This lid lies loose on an oval box, 134 × 73 mm outside, and is held down by a springy post at each end. All lengths are from the middle, heights from the rim.

Each post is 8 mm wide where it passes the lid, from 60.2 to 71.5 mm out. Its catch reaches in to 57.8 mm, with a level underside at height 5. The posts must also keep the lid from shifting sideways or lengthwise. In closing, the lid itself pushes them apart.

A loop handle stands in the middle: two legs, each 2.8 × 4.5 mm with 1.2 mm edge radii, at 17.5 mm either side, the 2.8 mm lying lengthwise. Cross pins under the lid hold them. The box is carried by this handle with 11 N.

Stay within 170 × 100 mm. Indoor humidity is 35 to 60 %. Quantity: 300 a year.

Pine keeps the lid light, and the grain runs lengthwise, from catch to catch. Carrying bends it with only 5.5 N × 41 mm = 226 N·mm. It is 4.5 mm thick in the middle, which leaves 0.5 mm under the catches for swelling, and is crowned to 2.5 mm at the long edges.

Each end swells into an ear, split by an open slot 8.4 mm wide for the post. The slot's root at 59.4 mm puts 1.6 mm of lid under the catch. Its corners keep a 1.2 mm cutter radius, and these meet the post's corners after about 0.26 mm of lengthwise play.

The mortises are 0.1 mm larger than the legs, for glue. Crown, mortises, slots and outline are routed in one set-up, with the flat underside down. The top edge has a 0.5 mm chamfer, but the slots stay square so the catches bear fully. The finished size is 150.7 × 87 mm.

The part in CadQuery (millimetres):

```python
"""Lid."""

import math

import cadquery as cq

LID_L, LID_W, LID_T, LID_EDGE_T, LID_CHAMFER = 152, 87, 4.5, 2.5, 0.5
LID_SIDE_R, LID_SIDE_ANGLE = 200, 9
NOTCH, SHOULDER, EAR_R = (54.5, 30), (57.5, 32), 70
LID_CORNER_R = 1.5  # the notches keep a radius for the cutter
SLOT_ROOT, SLOT_PLAY, SLOT_R = 59.4, 0.4, 1.2
POST_T = 8
HANDLE_SPAN = 35
HANDLE_T, HANDLE_W, HANDLE_EDGE_R = 2.8, 4.5, 1.2
GLUE_GAP = 0.1
SLOT_W = POST_T + SLOT_PLAY
CROWN_R = ((LID_W / 2) ** 2 + (LID_T - LID_EDGE_T) ** 2) / (2 * (LID_T - LID_EDGE_T))
BLANK_T = LID_T + 1


def upright(corner):
    return cq.selectors.NearestToPointSelector((corner[0], corner[1], BLANK_T / 2))


def lid_blank(slots=True):
    ear, root = (LID_L / 2, SLOT_W / 2), (SLOT_ROOT, SLOT_W / 2)
    angle = math.radians(LID_SIDE_ANGLE)
    side_end = (LID_SIDE_R * math.sin(angle), LID_W / 2 - LID_SIDE_R * (1 - math.cos(angle)))
    outline = (
        cq.Workplane("XY")
        .moveTo(0, LID_W / 2)
        .radiusArc(side_end, LID_SIDE_R)
        .tangentArcPoint(NOTCH, relative=False)
        .lineTo(*SHOULDER)
        .radiusArc(ear, EAR_R)
    )
    if slots:
        outline = outline.lineTo(*root).lineTo(SLOT_ROOT, 0)
    else:
        outline = outline.lineTo(LID_L / 2, 0)
    quarter = outline.lineTo(0, 0).close().extrude(BLANK_T)
    quarter = quarter.edges(upright(NOTCH) + upright(SHOULDER) + upright(ear)).fillet(LID_CORNER_R)
    if slots:
        quarter = quarter.edges(upright(root)).fillet(SLOT_R)
    return quarter.mirror("XZ", union=True).mirror("YZ", union=True)


def mortises():
    return (
        cq.Workplane("XY")
        .rarray(HANDLE_SPAN, 1, 2, 1)
        .rect(HANDLE_T + GLUE_GAP, HANDLE_W + GLUE_GAP)
        .extrude(BLANK_T)
        .edges("|Z")
        .fillet(HANDLE_EDGE_R + GLUE_GAP / 2)
    )


# the crown
crown = cq.Workplane("YZ").moveTo(0, LID_T - CROWN_R).circle(CROWN_R).extrude(LID_L, both=True)
lid = lid_blank(slots=False).intersect(crown)
lid = lid.faces(">Z").edges().chamfer(LID_CHAMFER)

# the slots keep square edges for the catches
lid = lid.intersect(lid_blank()).cut(mortises())

result = lid
```
